A vacuum pad lifts sacks of powder. Behind its mouth lies a felt filter, which needs a grid to hold it in and to keep the sack from being sucked into the pad.

- Datum: the pad's centre, and the plane of four bosses, 18 mm across, with M5 threads at 110 mm lengthwise and 52 crosswise.
- The opening has straight flanks and round ends, 336 x 188 mm. A ledge runs round it, its inner edge 327.5 x 179.5, 2.5 mm behind the datum plane. The felt is 3 mm thick, and its edge must be pinched there.
- Ribs behind the felt run lengthwise at 0 and 52 mm to each side, over the middle 160 mm. Two short ones lie on the centre line, one at each end, from 124 to 146 mm off the pad's centre.
- The pad's rim is 8 mm in front of the datum plane; stay behind it, screw heads included.
- Up to 0.7 bar of vacuum. Powder, and cleaning by hand.
- 80 a year.

Sacks rub on it and it gets washed, so paint would not last: 304 sheet, laser-cut and passivated. The laser leaves sharp edges, which would cut hands and sacks: all are rounded by 0.3 mm, on both faces, before it is passivated.

The outline is 334 x 186 mm. It drops into the opening with 1 mm all round and overlaps the ledge by 3.2, which squeezes the felt from 3 to 2.5 mm. No air gets round the filter.

Thirty slots of 68 x 7 mm open a quarter of the area. They are narrow, so a sack can't bulge far into them. They run crosswise, 16 mm apart, and leave bars of 9 mm.

In the middle the ribs back the bars every 52 mm, and the two short ribs back the outermost bars at half their length. The longest free bars lie near the ends, between bosses 104 mm apart. At 0.7 bar each carries 1.1 N/mm; with its ends held, that makes about 170 MPa in 2 mm sheet, under the 210 or so at which 304 yields. With low button heads the screws stay 3 mm behind the rim.

The model, in CadQuery:

```python
"""Pad grid."""

import cadquery as cq

CLEAR = {3: 3.4, 4: 4.5, 5: 5.5, 6: 6.6, 8: 9, 10: 11, 12: 13.5, 16: 17.5}  # screw: its clearance hole
PAD_L = 364
PAD_W = 216
GRID_T = 2
GRID_EDGE_R = 0.3  # sharp edges would cut hands and sacks
GRID_IN = 15
GRID_SCREWS = [(x, y) for x in (-110, 110) for y in (-52, 52)]
GRID_SLOTS, GRID_SLOT = [(x, y) for x in range(-80, 81, 16) for y in (-42, 42)] + [(x, 0) for x in (-144, -128, -112, -96, 96, 112, 128, 144)], (68, 7)


def grid_outline(edge, hole):
    return (
        cq.Workplane("XY")
        .slot2D(PAD_L - 2 * edge, PAD_W - 2 * edge)
        .pushPoints(GRID_SCREWS)
        .circle(hole / 2)
    )


grid = (
    grid_outline(GRID_IN, CLEAR[5])
    .pushPoints(GRID_SLOTS)
    .slot2D(*GRID_SLOT, angle=90)
    .extrude(GRID_T)
    .faces("<Z or >Z")
    .edges()
    .fillet(GRID_EDGE_R)  # both faces, before passivation
)

result = grid
```
